A toy robot's arm has to hide a 1 mm lead that runs from the shoulder, round the outside of the rotor drum, to the end of a battery box. Take the drum's axis and underside as datum, front −y. The drum is 21 mm high and, with its guard, 48.1 mm in radius. Halfway up, two small ribs on the guard hold the lead at x = −26.1; they reach a radius of 49.35 mm. The arm's midline is at x = −24.7. Its top goes under a shoulder arch of 5.4 mm inside radius, centred at z = 22.7, with a slot 4.8 mm wide above, from y = −28.8 to −30.3. Two ribs on the drum's roof, 8.0 mm over their outer faces, stand just beyond y = −29. Below, the battery lid has a loop at x = −25.8, 5.2 mm wide, from y = −28.7 to −30.4, z = −14.3 to −16.4. The box's end wall is at y = −28.8. On it lies the contact's tag, which takes the lead: 4 mm wide, at x = −25.8, from z = −6.1 to −11.4. The arm bears only handling by children, and must go on without tools. 100,000 a year.

The lead needs a covered way, so the arm is a channel open toward the drum: 10.4 mm wide outside and 8.0 mm inside, which fits snugly over the roof's two ribs. They hold it upright until the shoulder goes on. The bottom widens into a 17.4 mm hand that covers the battery contact and the lead's end.

A tab at each end, 4.4 mm wide and 1.2 mm thick, enters the shoulder's slot and the lid's loop. Those two parts trap the arm, so it needs no screw.

It is moulded in ABS and drawn forward, with the core coming up to the edges that lie against the drum. These edges lean by 4°, so the mould's halves close without rubbing. They stand 0.2 mm off at the drum's rim and up to 1.2 mm at the back. The front has three flat facets, turned by 18° to follow the drum.

The hand's raised front is hollowed from behind to a wall of 1.5 mm, and up to 2 mm along the drum's underside. Left solid, it would be over 3 mm thick beside the channel, against walls of 1.2 to 1.5 mm, so it would show sink marks and cool slowly. The hollow opens into the channel and narrows toward the front, so the same core forms it.

The model, in build123d:

```python
"""Left arm."""

from functools import cache
from math import cos, radians, sin, tan
from build123d import *

WALL, THIN = 1.5, 1.2
DRAFT = 0.7
PLAY = 0.2
DRUM_H = 21
BAND_RIB_R = 48.1
CELL_X = 25.8
BOX_Y = 28.8
ARM_X, ARM_W, ARM_Z = 24.7, 10.4, 1.7
ARM_BACK, CATCH_W, CATCH_T, CATCH_Z = BOX_Y + 0.1, 4.4, 1.2, -15.7
ARM_BLEND = 0.6
ARM_SHUT_OFF = 4  # toward the drum's axis, which is 3 along the pull
FORWARD = Plane.XZ
CUT, KEEP = Mode.SUBTRACT, Mode.INTERSECT


def rise(sketch, on, span, draft=DRAFT, mode=Mode.ADD):
    """Extrudes a sketch from span[0] to span[1] off the plane; it narrows by the draft on the way."""
    base, way = on.offset(span[0]), on.z_dir * (span[1] - span[0])
    solids = [Solid.extrude(base * face, way) for face in sketch.faces()]
    if draft:
        neutral = Plane(base.origin, z_dir=way)
        solids = [s.draft([f for f in s.faces() if abs(f.normal_at().dot(on.z_dir)) < 0.5], neutral, draft) for s in solids]
    add(solids, mode=mode)


def pad(xs, ys, span, r=0, draft=DRAFT, mode=Mode.ADD, on=Plane.XY):
    """A rectangular pad or pocket."""
    size = abs(xs[1] - xs[0]), abs(ys[1] - ys[0])
    with BuildSketch() as outline, Locations((sum(xs) / 2, sum(ys) / 2)):
        RectangleRounded(*size, r) if r else Rectangle(*size)
    rise(outline.sketch, on, span, draft, mode)


def spin(profile, axis=Axis.Z, arc=360, mode=Mode.ADD, turn=0):
    """Revolves a profile of (r, z) about Z, or of (x, r) about X; part of a turn is centred `turn` degrees from +x."""
    with BuildSketch(Plane.XZ) as section:
        Polygon(*profile, align=None)
    revolve(section.sketch.rotate(axis, turn - arc / 2 if arc < 360 else 0), axis, arc, mode=mode)


def wide(half, middle=0):
    return middle - half, middle + half


def polar(r, angle):
    return r * cos(radians(angle)), r * sin(radians(angle))


def arm_front(proud):
    """All that lies behind the arm's three front facets, which follow the drum round by 18 degrees."""
    y, slant = -44.3 - proud, Vector(*polar(1, 18))
    side = [(y, DRUM_H + 1.4 + proud * 0.4), (y + 7.6, DRUM_H + 11 + proud * 0.4), (-15, DRUM_H + 11), (-15, -16), (y + 10.6, -16 - proud * 0.3), (y, -1.5 - proud * 0.3)]
    return Solid.extrude(Face(Wire.make_polygon([Vector(ARM_X, *p) - slant * 12 for p in side])), slant * 24)


@cache
def drum_room():
    """The room that the drum and its guard take inside an arm; its edges lean away from the drum's roof and underside toward the back"""
    r = BAND_RIB_R + PLAY
    lean = r * tan(radians(ARM_SHUT_OFF))
    with BuildPart() as room:
        spin([(0, -lean), (r, 0), (r, DRUM_H), (0, DRUM_H + lean)])
    return room.part


def make_right_arm():
    """A channel that leads one wire from the shoulder round the drum to a cell box, whose end its hand covers."""
    top, tip, hand_z, hand_y = DRUM_H + ARM_Z + ARM_W / 2, -10.6, -14, ARM_BACK + 3.9

    def bar(w, zs, proud, blend=0, mode=Mode.ADD):
        with BuildPart(mode=Mode.PRIVATE) as limb:
            with BuildSketch() as outline, Locations((ARM_X, sum(zs) / 2)):
                SlotOverall(zs[1] - zs[0], w, rotation=90)
            rise(outline.sketch, FORWARD, (ARM_BACK, 50))
            add(arm_front(proud), mode=KEEP)
            if blend:
                front = limb.faces().filter_by(lambda face: face.normal_at().Y < -0.5).edges()
                fillet([edge for edge in front if front.count(edge) == 1], blend)
        add(limb.part, mode=mode)

    with BuildPart() as arm:
        pad((ARM_X - 7.6, ARM_X + 9.8), (hand_z, 5), (ARM_BACK, hand_y), r=3.6, on=FORWARD)
        fillet(arm.faces().sort_by(Axis.Y)[0].edges(), 2.2)
        pad((ARM_X - 5.9, ARM_X + 7.9), (hand_z + 1.9, 8), (hand_y - 0.3, hand_y + 4), r=4.6, draft=32, on=FORWARD)
        pad((ARM_X - 11.4, ARM_X - 6), (-2.2, 1), (ARM_BACK, ARM_BACK + WALL), draft=0, on=FORWARD)
        bar(ARM_W, (tip, top), 0, ARM_BLEND)
        bar(4.9, (tip + 2.9, top - 2.8), 0.45)
        pad(wide(CATCH_W / 2, ARM_X), (top - 1, top + 1.3), (ARM_BACK, ARM_BACK + CATCH_T), draft=0, on=FORWARD)
        pad(wide(CATCH_W / 2, CELL_X), (CATCH_Z, hand_z + 1), (ARM_BACK, ARM_BACK + CATCH_T), draft=0, on=FORWARD)
        # the lead's way
        bar(ARM_W - 2 * THIN, (tip + THIN, top - THIN), -WALL, mode=CUT)
        pad((ARM_X - 6.2, ARM_X + 8.4), (hand_z + 1.4, -2.2), (ARM_BACK, hand_y - WALL), r=2.2, draft=12, mode=CUT, on=FORWARD)
        # the hollow of the hand's raised front, which leaves a wall under the drum
        with BuildPart(mode=CUT):
            pad((ARM_X - 6.1, ARM_X + 8.35), (hand_z + 1.45, 8), (ARM_BACK, hand_y + 4 - WALL), r=5, draft=32, on=FORWARD)
            pad(wide(9, ARM_X), (hand_z, -2.1), (ARM_BACK, hand_y + 4), mode=KEEP, on=FORWARD)
        add(drum_room(), mode=CUT)
    return arm.part


with BuildPart() as arm:
    add(mirror(make_right_arm(), Plane.YZ, mode=Mode.PRIVATE))

result = arm.part
```
